Please design the lining for the baffle that parts the fan's cool air from air warmed by the motor. It absorbs noise on the cool side and closes the gap round the motor's cowl. We need 800 a year.

From the floor under the cabinet's middle, x runs to the fan end, y to the doors, z up:
- The baffle stands at x 331 from z 127 to a knee at z 625, then rises toward −x at 24.5° for 450 mm. Line its +x and upper face.
- Free width: y −393 to a flange at y 213.5.
- Cowl: 330 across, at y −170, z 358, in a 346 hole. It rocks on rubber mounts.
- Air hose: 60 across, at y 50, z 570, in a 61 hole.
- From 215 mm up the slope, the baffle is cut away beyond y 88 for a vessel, with a corner radius of 110.
- A valve cap passes 17 mm above the slope.

The air is at 5 to 40 °C.

The lining has to absorb sound on a bent sheet and close softly round a cowl that moves. Foam does both. It is die-cut flat in one piece with all its openings, then glued on and set round the knee, so there is no seam there.

The valve cap decides the thickness. At 10 mm, 7 mm stays free under it; 20 mm would touch.

The cowl's hole is 332 mm, which leaves 1 mm all round where the metal leaves 8. If the drive rocks further, the cowl meets foam and not a steel edge. The hose's hole is 61 mm and the notch for the vessel follows the metal, so nothing overhangs.

Across the cabinet the foam runs from y −390 to 211. That covers the baffle and stops 2.5 mm short of the upright flange. The lower edge ends 14 mm above the foot of the baffle.

CAD program (build123d, mm):

```python
"""Baffle foam. One sheet, drawn round the knee."""

import math
from build123d import *

RIGHT = (1, 0, 0)
LEFT = (-1, 0, 0)
FRONT = (0, 1, 0)
UP = (0, 0, 1)
CUT = Mode.SUBTRACT
CENTRE = (0, 0)


def polar(radius, degrees, centre=CENTRE):
    return centre[0] + radius * math.cos(math.radians(degrees)), centre[1] + radius * math.sin(math.radians(degrees))


SHEET = 1.5
BAFFLE_FOAM = 10
DECK_Z = 127
PARTITION_Y = 215
INNER_Y = -390  # rear edge of the baffle
BAFFLE_X, BAFFLE_KNEE_Z, BAFFLE_ANGLE, BAFFLE_SLOPE = 331, 625, 24.5, 450
BAFFLE_KNEE = (BAFFLE_X, BAFFLE_KNEE_Z)
BAFFLE_TIP = polar(BAFFLE_SLOPE, 180 - BAFFLE_ANGLE, BAFFLE_KNEE)
BAFFLE_NOTCH = (215, 88, 110)  # along the slope, y, radius
SLOPE = Plane(origin=(BAFFLE_X, 0, BAFFLE_KNEE_Z), x_dir=FRONT, z_dir=Vector(LEFT).rotate(Axis.Y, BAFFLE_ANGLE))
MOTOR_Y = -170
MOTOR_Z = 358
COWL_D = 330
FILTER_Z = 570
SNORKEL_Y = 50
SNORKEL_D = 60


def across(axis, at=0):
    """The sketch plane at that height, and the way in which heights rise."""
    if isinstance(axis, Plane):
        return axis.offset(at), axis.z_dir
    plane, way = {"x": (Plane.YZ, RIGHT), "y": (Plane.XZ, FRONT), "z": (Plane.XY, UP)}[axis]
    return Plane(origin=Vector(way) * at, x_dir=plane.x_dir, z_dir=plane.z_dir), Vector(way)


def rounded_path(points, radii, close=False):
    """Straight lines through the points, with a tangent arc at each corner that has a radius. A negative one is a chamfer."""
    points, stations = [Vector(p) for p in points], []
    for k, (corner, radius) in enumerate(zip(points, radii)):
        if not radius or not close and k in (0, len(points) - 1):
            stations.append((corner,))
            continue
        back, on = (points[k - 1] - corner).normalized(), (points[(k + 1) % len(points)] - corner).normalized()
        if radius < 0:
            stations += [(corner - back * radius,), (corner - on * radius,)]
            continue
        half = math.radians(back.get_angle(on)) / 2
        crown = corner + (back + on).normalized() * (radius / math.sin(half) - radius)
        stations.append((corner + back * (radius / math.tan(half)), crown, corner + on * (radius / math.tan(half))))
    edges = []
    for k, here in enumerate(stations):
        if len(here) == 3:
            edges.append(Edge.make_three_point_arc(*here))
        there = stations[(k + 1) % len(stations)]
        if (close or k + 1 < len(stations)) and (there[0] - here[-1]).length > 1e-6:
            edges.append(Edge.make_line(here[-1], there[0]))
    return Wire(edges)


def outline_face(outline):
    """A face from corners (u, v) or (u, v, radius)."""
    return Face(rounded_path([p[:2] for p in outline], [p[2] if len(p) > 2 else 0 for p in outline], close=True))


def prism(axis, outline, start, end, mode=Mode.ADD):
    plane, way = across(axis, start)
    extrude(plane * outline_face(outline), amount=end - start, dir=way, mode=mode)


def rod(axis, centres, d, start, end, mode=Mode.ADD):
    """A cylinder at one centre, or at each of a list."""
    plane, way = across(axis, start)
    with BuildSketch(plane) as section:
        with Locations(*(centres if isinstance(centres[0], (tuple, list)) else [centres])):
            Circle(d / 2)
    extrude(section.sketch, amount=end - start, dir=way, mode=mode)


def bore(axis, centres, d, start, end):
    rod(axis, centres, d, start, end, CUT)


def strip(path, t):
    """The section of a sheet that lies to the left of the path. A bend's inner radius is t, or its corner's third number."""
    points = [complex(*p[:2]) for p in path]
    ways = [(b - a) / abs(b - a) for a, b in zip(points, points[1:])]
    near, far = [], []
    for k, point in enumerate(points):
        before, after = ways[max(k - 1, 0)], ways[min(k, len(ways) - 1)]
        turn = after / before
        other = point + 1j * t * (before + after) / (1 + turn.real)
        inner = path[k][2] if len(path[k]) > 2 else t
        radii = (0, 0) if abs(turn.imag) < 1e-9 else (inner + t, inner) if turn.imag > 0 else (inner, inner + t)
        near.append((point.real, point.imag, radii[0]))
        far.append((other.real, other.imag, radii[1]))
    return near + far[::-1]


def folded(axis, path, start, end, t=SHEET):
    prism(axis, strip(path, t), start, end)


def baffle_openings(round_cowl):
    """For the vessel, the motor's cowl and the intake hose."""
    along, y, radius = BAFFLE_NOTCH
    through, into_slope = (BAFFLE_X - SHEET, BAFFLE_X + BAFFLE_FOAM), Plane(origin=SLOPE.origin, x_dir=SLOPE.z_dir, z_dir=SLOPE.y_dir)
    prism(into_slope, [(along, PARTITION_Y), (along, y, radius), (BAFFLE_SLOPE + 1, y), (BAFFLE_SLOPE + 1, PARTITION_Y)], -BAFFLE_FOAM - 1, 2 * SHEET, CUT)
    bore("x", (MOTOR_Y, MOTOR_Z), COWL_D + 2 * round_cowl, *through)
    bore("x", (SNORKEL_Y, FILTER_Z), SNORKEL_D + 1, *through)


with BuildPart() as foam:
    folded("y", [BAFFLE_TIP, BAFFLE_KNEE, (BAFFLE_X, DECK_Z + 14)], INNER_Y, PARTITION_Y - 4, BAFFLE_FOAM)
    baffle_openings(round_cowl=1)

result = foam.part
```
